This contact links two neighbouring AAA cells in series at one end of a battery bay. Three go in each toy, so 150,000 a year.

Datum: midway between the two cell axes, on the bay's end wall. The axes are 11.8 apart and 5.15 above the bay's floor. One cell offers its plus button, 3.7 across. The other is met by a coil spring of 0.4 wire, 5.5 outside, which is soldered to the contact and must be centred on the cell.

The case has a slot against the wall, 22.4 wide and 0.5 thick, open at the top; the bay is 9 deep. Three lips, 1.1 thick and 7 high, form the slot's front: one 3.4 wide at the middle, and one over each end, from 10.1 off the middle outward. Between them the front is open. They stop the flat end of a reversed cell 1.6 from the wall, and the contact must not reach it there. Below the middle, a hole 3 wide and 1 deep goes through the 1.2 floor, with 4 mm free underneath. The contact must stay in when cells are pulled out. Current is 0.45 A running and 1.4 A stalled.

Strip brass, 0.3 thick, drops into the 0.5 slot, is easily stamped and folded, and takes solder. Nickel plating keeps the touching faces bright. At 1.4 A the link loses under a millivolt, so current doesn't set the size; the slot does. The plate is 22.2 wide and 8.65 tall, just under the bay's depth.

Two identical pips are pressed out on the cell axes, 3 across at the top, 4.4 at the foot and 0.7 high. They pass down between the lips, and their tops, 1.0 from the wall, stay 0.6 short of a reversed cell. One meets the plus button. The other fits inside the spring, whose inside is 4.7, and centres it for soldering. With both alike, the plate works either way round, and one tool makes all three.

A 2.4 wide tab at the middle passes through the floor and is folded 2.4 inward beneath it. That holds the contact without a screw or a snap that could tire.

CAD program (CadQuery, mm):

```python
"""Bridge contact. The origin is the brief's datum; y points up, and z from the end wall into the bay."""

import cadquery as cq

CELL_D = 10.3
CELL_PITCH = 11.8
CASE_T = 1.2
STRIP, PIP_D, PIP_H = 0.3, 3, 0.7  # contacts
BRIDGE_CONTACT_W = 22.2
CONTACT_TOP = 3.5
TAG_W = 2.4  # the folded tab's width
TAB_REACH, TAB_R = 2.4, 0.3  # each contact's tab is folded under the bay's floor
CONTACT_FOOT = -CELL_D / 2
BRIDGE_PIPS = [(-CELL_PITCH / 2, 0), (CELL_PITCH / 2, 0)]

half = BRIDGE_CONTACT_W / 2
under = CONTACT_FOOT - CASE_T
root = under + TAB_R + 0.2

# The contact's flat outline about the point midway between the cells' axes; its foot stands on the bay's floor.
plate = (
    cq.Workplane("XY")
    .polyline([
        (-half, CONTACT_FOOT),
        (-TAG_W / 2, CONTACT_FOOT),
        (-TAG_W / 2, root),
        (TAG_W / 2, root),
        (TAG_W / 2, CONTACT_FOOT),
        (half, CONTACT_FOOT),
        (half, CONTACT_TOP),
        (-half, CONTACT_TOP),
    ])
    .close()
    .extrude(STRIP)
    .edges("|Z and (<X or >X)")
    .fillet(0.8)
)
plate = (
    plate.edges("|Z")
    .edges(cq.selectors.BoxSelector((-TAG_W, CONTACT_FOOT - 0.1, -1), (TAG_W, CONTACT_FOOT + 0.1, 1)))
    .fillet(0.2)
)

# a pip meets the cell's plus, or centres a spring
pips = (
    cq.Workplane("XY")
    .pushPoints(BRIDGE_PIPS)
    .eachpoint(cq.Solid.makeCone(PIP_D / 2 + PIP_H, PIP_D / 2, PIP_H))
)
plate = plate.union(pips.translate((0, 0, STRIP))).cut(pips)

tab = (
    cq.Workplane("YZ")
    .moveTo(root, 0)
    .lineTo(root, STRIP)
    .lineTo(under + TAB_R, STRIP)
    .tangentArcPoint((under, STRIP + TAB_R), relative=False)
    .lineTo(under, TAB_REACH)
    .lineTo(under - STRIP, TAB_REACH)
    .lineTo(under - STRIP, STRIP + TAB_R)
    .tangentArcPoint((under + TAB_R, 0), relative=False)
    .close()
    .extrude(TAG_W / 2, both=True)
)

result = plate.union(tab)
```
